Fog leaves a disinfecting robot through its lid and enters a removable nozzle pipe. This part makes that passage. Staff pull the pipe off by hand to clean inside, and liquid that condenses in it must run back down the tank's fog tunnel. 500 a year.

Heights are from the lid's underside, on the pipe's axis, in mm:
- Lid: acrylic, 3 thick, hole 69.4. The part is fixed to its underside.
- Pipe: bore 69, standing on top of the lid, with a chamfered foot. It must seal but slide off by hand.
- Tank roof: 10 below the lid, with a fog tunnel of about 62 bore. The tunnel narrows to 44 further down.
- A foam ring, 82 outside, 58 inside and 9.5 thick, seals against the tank roof.

It carries only the light nozzle, and is always damp with chlorine disinfectant.

PVC withstands the disinfectant. The shape is round throughout, so it is turned from hollow bar in two set-ups.

An 82 mm flange, 3 mm thick, gives the cement its area under the lid. It also presses the foam ring from 9.5 to 7 mm, which closes the gap to the tank roof.

Above the lid a neck of 68.2 mm reaches 21 mm into the pipe and guides it. Its groove takes a 63 × 3 O-ring. The space between the groove's floor and the pipe is 2.7 mm, so the ring is squeezed by a tenth: enough to seal fog, and light enough to pull off by hand.

Below the flange a spout reaches 8 mm into the tunnel. Drops therefore fall inside the tunnel and not onto the foam.

The bore is 48 mm, wider than the tunnel's waist, so it isn't the narrowest place. Toward the top it opens to 60 mm, and the slope leads condensate down.

CAD program (build123d, mm):

```python
"""Collar."""

from build123d import *

RISER_D = 75
COLLAR_D = 68.2
PLATE_T = 3  # flange, as thick as the lid
ROOF_SEAL_D = 82
UP = (Align.CENTER, Align.CENTER, Align.MIN)
CUT = Mode.SUBTRACT


def outline(*corners):
    """A face through corners (a, b) or (a, b, radius)."""
    points = [c[:2] for c in corners]
    if sum(p[0] * q[1] - q[0] * p[1] for p, q in zip(points, points[1:] + points[:1])) < 0:
        points.reverse()
    with BuildSketch() as sketch:
        Polygon(*points, align=None)
        for a, b, r in (c for c in corners if len(c) > 2):
            fillet(sketch.vertices().sort_by_distance((a, b, 0))[0], r)
    return sketch.face()


def turned(section):
    with BuildPart() as body:
        revolve(Plane.XZ * outline(*section), axis=Axis.Z)
    return body.part


def tube(d, bore, length):
    with BuildPart() as body:
        Cylinder(d / 2, length, align=UP)
        Hole(bore / 2)
    return body.part


COLLAR_OUTSIDE = [(27, -18), (28, -15), (28, -PLATE_T), (ROOF_SEAL_D / 2, -PLATE_T), (ROOF_SEAL_D / 2, 0), (COLLAR_D / 2, 0), (COLLAR_D / 2, 23), (COLLAR_D / 2 - 1, 24)]
COLLAR_INSIDE = [(30, 24), (24, 0), (24, -18)]
COLLAR_GROOVE = (63.6, 13, 4)  # for an O-ring 63 x 3: floor, height, width

floor, z, width = COLLAR_GROOVE
with BuildPart() as collar:
    add(turned(COLLAR_OUTSIDE + COLLAR_INSIDE))
    add(Pos(0, 0, z) * tube(RISER_D, floor, width), mode=CUT)

result = collar.part
```
